Behind a robot's foot sits a connector box, and this part forms its sides and socket panel. Take the foot's flat rear face, its middle line and the top of the box's floor as datums. Four M5 threads in that face lie 105 mm to each side, at heights 28 and 88. A cable grommet there, 160 mm wide with its lips, must stay free. The panel stands 164 mm behind the face. At height 66 it carries four 17 mm power sockets, two 25 mm signal sockets, a 14 mm air union and an M6 earth screw; at height 96 it carries five 12 mm push buttons. The lid rests on posts at height 116, and its 3 mm foam should be squeezed to 2. The wall stands on the floor sheet, which has the same outline, and TIG stitches round the outside corner join the two. Plugs are pushed and pulled by hand in a dusty hall. We build 400 boxes a year.

Hand forces on the plugs and a good earth path ask for steel. I use 1.9 mm DC01, laser cut with all its holes and folded as a single strip, so the sides have no joints to seal.

The strip has six bends with a 2 mm inside radius. It starts and ends in flanges that lie on the foot's face and take the four screws. Between them it is open for 180 mm, which clears the grommet by 10 mm on each side.

The panel is 440 mm wide, so the sockets stand in one row with the buttons above them. Two slanted corners join the flanges to the sides.

The wall is 114 mm high. With the lid at 116 mm, that leaves the 2 mm gap the foam needs, and the posts rather than the foam carry the lid's screws.

The part in CadQuery (millimetres):

```python
"""Box wall. One strip, folded round the box and open toward the foot.

x = 0 is the axis on which the robot turns, so the foot's rear face lies at x = -286. z = 0 is the top of the box's floor;
BOX_SCREWS, SOCKET_Z and BUTTON_Z count from the hall's floor, 10 mm lower.
"""

import cadquery as cq

CLEAR = {3: 3.4, 4: 4.5, 5: 5.5, 6: 6.6, 8: 9, 10: 11}  # screw: clearance hole
DUCT_X = -286
BOX_SCREWS = [(y, z) for y in (-105, 105) for z in (38, 98)]
SHEET = 1.9
BEND_R = 2
BOX_PLAN = [(DUCT_X, 90), (DUCT_X, 162), (DUCT_X - 58, 220), (-450, 220)]  # one half, outside
BOX_DECK, BOX_H = 10, 116
GASKET_GAP = 2
SOCKETS = {"signal": (-166, 25), "encoder": (-80, 25), "air": (150, 14), "earth": (-46, 6)}  # y, thread
POWER_SOCKET_D, POWER_SOCKETS_Y = 17, (52, 86, -16, 18)  # one for each axis, so that a motor's cable comes out with its own socket
SOCKET_Z, BUTTON_D, BUTTON_Z, BUTTONS_Y = 76, 12, 106, (66, 86, 106, 126, 176)  # the fifth button enables the others

PANEL_HOLES = [(y, SOCKET_Z - BOX_DECK, d + 0.5) for y, d in [*SOCKETS.values(), *((y, POWER_SOCKET_D) for y in POWER_SOCKETS_Y)]]
PANEL_HOLES += [(y, BUTTON_Z - BOX_DECK, BUTTON_D + 0.2) for y in BUTTONS_Y]

height = BOX_H - GASKET_GAP
half = BOX_PLAN[1:]
box_face = cq.Workplane("XY").polyline(half + [(x, -y) for x, y in half[::-1]]).close()

inside = box_face.toPending().offset2D(-SHEET).extrude(height).edges("|Z").fillet(BEND_R) if False else (
    cq.Workplane("XY")
    .polyline(half + [(x, -y) for x, y in half[::-1]])
    .close()
    .offset2D(-SHEET)
    .extrude(height)
    .edges("|Z")
    .fillet(BEND_R)
)
band = box_face.extrude(height).edges("|Z").fillet(SHEET + BEND_R).cut(inside)
band = band.cut(
    cq.Workplane("XY", origin=(DUCT_X, 0, 0)).box(10, 2 * BOX_PLAN[0][1], height, centered=(True, True, False))
)

screws = (
    cq.Workplane("YZ", origin=(DUCT_X - 3, 0, 0))
    .pushPoints([(y, z - BOX_DECK) for y, z in BOX_SCREWS])
    .circle(CLEAR[5] / 2)
    .extrude(4)
)

holes = cq.Workplane("YZ", origin=(BOX_PLAN[3][0] - 1, 0, 0))
for y, z, d in PANEL_HOLES:
    holes = holes.moveTo(y, z).circle(d / 2)
holes = holes.extrude(4)

result = band.cut(screws).cut(holes)
```
